Each of the 30 star wheels in a music movement must be dragged round gently by its shaft, yet slip as soon as a card strip or a tuned tine holds it. This part makes that drag by pressing the wheel sideways with about 0.25 N; at 0.45 N the wheel could pluck by itself. It sits round a 5.5 mm hub in a gap 0.25 mm wide, between the wheel's flat side and the next plastic disc. The gap varies by up to 0.14 mm either way. A card runs over the discs, which are 8.3 mm in diameter, so nothing may stand out beyond them. The movement is lightly oiled and kept indoors. With 30 in each, that makes 3,000,000 a year.

A gap that varies by more than half its width needs a very soft spring that is bent well past its fitted height. I use a washer of 301 spring steel, only 0.06 mm thick, stamped and folded slightly across the middle in one progressive die.

Free, each half slopes by 9°, so the washer stands about 0.68 mm high. Fitted, it is pressed to 0.25 mm. A gap error of 0.14 mm then changes the 0.43 mm deflection, and so the force, by about a third. The 0.25 N itself is an estimate to be measured.

Thickness matters most, since force grows with its cube: 0.08 mm sheet would press 2.4 times as hard, about 0.6 N, and the wheels would pluck by themselves.

The outside diameter is 7.8 mm, inside the discs' edge, and the bore of 5.8 mm is loose on the hub. The ridge bears on the wheel and the two wings on the next disc.

CAD program (OpenSCAD, mm):

```openscad
/*
Drag spring. Its ridge bears on the star wheel, and its two wings on the next spacer.
*/

$fn = 96;

LANE = 2;
STAR_T = 0.5;
SPACER_T = 1.25;
HUB_D = 5.5;
DRAG_D = 7.8;
DRAG_BORE = HUB_D + 0.3;
DRAG_T = 0.06;
DRAG_R = 0.3;
DRAG_GAP = LANE - SPACER_T - STAR_T;
DRAG_BOW = atan((DRAG_GAP - DRAG_T) / (DRAG_D / 2));  // of each half, as fitted

rise = DRAG_D * tan(DRAG_BOW);
z = DRAG_T / cos(DRAG_BOW);  // thickness, measured upright
outer_r = DRAG_R + DRAG_T;
centre_z = outer_r / cos(DRAG_BOW);  // common centre of both bend radii

eps = 0.01;

function bend(r, angles) = [for (a = angles) [r * sin(a), centre_z - r * cos(a)]];

module ring() {
    difference() {
        cylinder(d = DRAG_D, h = LANE);
        translate([0, 0, -eps])
            cylinder(d = DRAG_BORE, h = LANE + 2 * eps);
    }
}

module spring() {
    intersection() {
        rotate([90, 0, 90])
            linear_extrude(height = 2 * DRAG_D, center = true)
                polygon(concat(
                    [[-DRAG_D, rise]],
                    bend(outer_r, [-DRAG_BOW, 0, DRAG_BOW]),
                    [[DRAG_D, rise], [DRAG_D, rise + z]],
                    bend(DRAG_R, [DRAG_BOW, 0, -DRAG_BOW]),
                    [[-DRAG_D, rise + z]]
                ));
        ring();
    }
}

spring();
```
